The dryer's control cabinet hangs on the front of the heater box, and two identical parts, one above the other at 250 mm, carry it. Design that part.

Behind it is the box's front wall, flat painted mild steel of 1.21 mm, 162 mm wide. In front is the cabinet's back, 1.52 mm thick and 157 mm wide. It has two 5.5 mm holes per part, 80 mm apart on a level line, and M5 screws 8 mm long are put in from inside the cabinet. Their tips must not press on the heater's wall.

The cabinet weighs 7 kg and its centre lies about 60 mm in front of the heater's wall. The wall is warm and the cabinet holds electronics, so leave at least 6 mm of air between them. The cabinet has to come off for service. With 800 dryers a year, we need 1,600.

The heater's wall is too thin to thread: 1.21 mm is one and a half turns of M5. So each pair of screws gets a piece of flat bar, welded to the wall. S235 welds to it and is painted with the box.

The bar is 7.94 mm thick, and that size does three things. The screws reach 8 - 1.52 = 6.5 mm into it, eight turns of thread. Their tips stay 1.5 mm short of the heater's wall. And the cabinet stands 7.94 mm off the warm box, with air between.

The load is small. The cabinet's weight tips it forward with 7 × 9.81 × 60/250 = 16 N on the upper bar, 8 N for each screw.

Stock 25.4 mm wide is sawn to 110 mm, which leaves 15 mm beyond each tapped hole and long edges for the welds. Sawing and two tapped holes are all the work there is.

CAD program (CadQuery, mm):

```python
"""Cabinet rail."""

import cadquery as cq

THICK_PLATE = 7.94
CAB_RAIL_T, CAB_RAIL, CAB_SCREWS = THICK_PLATE, (110, 25.4), (80, 250)

result = (
    cq.Workplane("XY")
    .rect(*CAB_RAIL)
    .extrude(CAB_RAIL_T)
    .faces(">Z")
    .workplane()
    .rarray(CAB_SCREWS[0], 1, 2, 1)
    .hole(5)
)
```
